This is the body of a 1.63 litre flat-four two-stroke aircraft engine, and it must seal two crank chambers that pump the mixture. From mid-length on the crankshaft axis, end covers with 154 mm spigots seat at ±160 mm, each with eight M6 screws on a 174 mm circle; a 154 mm bearing carrier, 54 mm wide, sits in the middle and is located by an M10 screw from below. Cylinders seat 98 mm from the axis, at +94 and -56 mm on the right and +56 and -94 mm on the left, with 116 mm pilots and four M8 screws on a 112 mm square, and each pulls outward with up to 20 kN. The carburettor sits 96 mm above the axis, with a 44 mm throat, M8 screws 70 mm apart crosswise, and a 4 mm pump port 31 mm behind. It runs at 90 °C; 2,000 are needed a year.

The case has to hold its machined seats true to one axis and stay gas-tight, so I make it in one piece. At 2,000 a year a gravity die casting in A356 pays, with a sand core for the inside. The die parts on the upright plane through the crankshaft, which lets the cylinder seats and their screw bosses draw out sideways.

One straight 154 mm bore runs from end to end. It takes both covers and the centre carrier, so a single cut lines up every bearing. The core leaves 2.5 mm a side for it. The wall is 6 mm, thickening to 96 mm radius at the end flanges for the M6 threads.

Each cylinder screw carries 5 kN of the 20. Its M8 thread is tapped 18 mm deep and the screw fills 15 mm of it, nearly two diameters, because the aluminium thread is weaker than the screw. The 110 mm mouths let rods and pistons through, and the 116 mm pilots are sunk 5 mm. The 4 mm drilling opens into the rear chamber, whose pulse works the fuel pump.

The part in CadQuery (millimetres):

```python
"""Crankcase."""

from math import cos, radians, sin
import cadquery as cq

RIGHT, LEFT = -1, 1
SIDES = (RIGHT, LEFT)
CYLINDER_PITCH = 150
STAGGER = 38
OUTER_PIN, INNER_PIN = (CYLINDER_PITCH + STAGGER) / 2, (CYLINDER_PITCH - STAGGER) / 2
CYLINDERS = [(RIGHT, OUTER_PIN), (LEFT, INNER_PIN), (RIGHT, -INNER_PIN), (LEFT, -OUTER_PIN)]
CASE_HALF, CASE_BORE, CASE_WALL, CASE_FLANGE_R, DECK, MOUTH, DECK_PILOT = 160, 154, 6, 96, 98, 110, 116
BASE_BOLTS, COVER_CIRCLE, CARB_BOLTS, THROAT, PULSE_X, PULSE_D, CAST_STOCK = 112, 174, 70, 44, -31, 4, 2.5
COVER_HOLES = [(COVER_CIRCLE / 2 * cos(radians(a + 22.5)), COVER_CIRCLE / 2 * sin(radians(a + 22.5))) for a in range(0, 360, 45)]
BASE_HOLES = [(u * BASE_BOLTS / 2, v * BASE_BOLTS / 2) for u in SIDES for v in SIDES]
CARB_FLANGE = (37, 45)


def turned(profile, plane="XZ", origin=(0, 0, 0)):
    """Revolves the corners (radius, height) about the plane's y axis."""
    return cq.Workplane(plane, origin=origin).polyline(profile).close().revolve(360, (0, 0, 0), (0, 1, 0))


def drilled(d, depth, plane, points=((0, 0),), tap=None):
    """Holes that go down from the plane and end in the drill's point. tap: thread diameter and depth."""
    mouth = [(tap[0] / 2, 0), (tap[0] / 2, -tap[1]), (d / 2, -tap[1])] if tap else [(d / 2, 0)]
    drill = turned([(0, 0), *mouth, (d / 2, -depth), (0, -depth - 0.3 * d)]).val()
    return cq.Workplane(plane).pushPoints(points).eachpoint(lambda loc: drill.moved(loc), True)


def deck_plane(side, x):
    """A cylinder's seat on the crankcase: its normal points outward, its v up."""
    return cq.Plane((x, side * DECK, 0), (-side, 0, 0), (0, side, 0))


def crankcase_outside():
    """Gravity die casting, parted on the upright plane through the crankshaft."""
    end, wall, top = CASE_HALF + CAST_STOCK, CASE_BORE / 2 + CASE_WALL, DECK + CAST_STOCK
    half = [(wall, CASE_HALF - 23), (CASE_FLANGE_R, CASE_HALF - 17), (CASE_FLANGE_R, end), (0, end)]
    case = turned([*half, *[(r, -h) for r, h in half[::-1]]], "YX")
    case = case.edges(cq.selectors.RadiusNthSelector(0)).fillet(4)
    for side, x in CYLINDERS:
        case = case.union(turned([(0, side * 20), (66, side * 20), (64, side * top), (0, side * top)], "XY", (x, 0, 0)))
        for u, v in BASE_HOLES:
            boss = [(0, side * 36), (11.5, side * 36), (9.5, side * top), (0, side * top)]
            case = case.union(turned(boss, "XY", (x + u, 0, v)))
    pad = CASE_FLANGE_R + CAST_STOCK
    case = case.union(cq.Workplane("XY", origin=(0, 0, 60)).ellipse(*CARB_FLANGE).extrude(pad - 60))  # carburettor pad
    return case.union(turned([(0, -70), (22, -70), (20, -pad), (0, -pad)]))  # boss of the locating screw


case = crankcase_outside()
half = [(CASE_BORE / 2, CASE_HALF - 1), (CASE_BORE / 2 + 1, CASE_HALF), (140, CASE_HALF), (140, CASE_HALF + 10), (0, CASE_HALF + 10)]
case = case.cut(turned([*half, *[(r, -z) for r, z in half[::-1]]], "YX"))
for side in SIDES:
    case = case.cut(cq.Workplane("XY").box(400, 22, 180).translate((0, side * (DECK + 11), 0)))
    case = case.cut(cq.Workplane("XY").box(100, 100, 24).translate((0, 0, side * (CASE_FLANGE_R + 12))))
    cover_plane = cq.Plane((side * CASE_HALF, 0, 0), (0, 1, 0), (side, 0, 0))
    case = case.cut(drilled(5, 16, cover_plane, COVER_HOLES, tap=(6, 14)))
for side, x in CYLINDERS:
    deck = deck_plane(side, x)
    case = case.cut(cq.Workplane(deck).circle(MOUTH / 2).extrude(30 - DECK))
    case = case.cut(cq.Workplane(deck).circle(DECK_PILOT / 2).extrude(-5))
    case = case.cut(drilled(6.8, 22, deck, BASE_HOLES, tap=(8, 18)))
top = cq.Plane((0, 0, CASE_FLANGE_R), (1, 0, 0), (0, 0, 1))
case = case.cut(cq.Workplane(top).circle(THROAT / 2).extrude(-30))
case = case.cut(drilled(6.8, 18, top, [(0, s * CARB_BOLTS / 2) for s in SIDES], tap=(8, 15)))
case = case.cut(drilled(PULSE_D, 24, top, [(PULSE_X, 0)]))  # the rear crank chamber works the carburettor's pump through it
case = case.cut(drilled(10, 24, cq.Plane((0, 0, -CASE_FLANGE_R), (1, 0, 0), (0, 0, -1))))

result = case
```
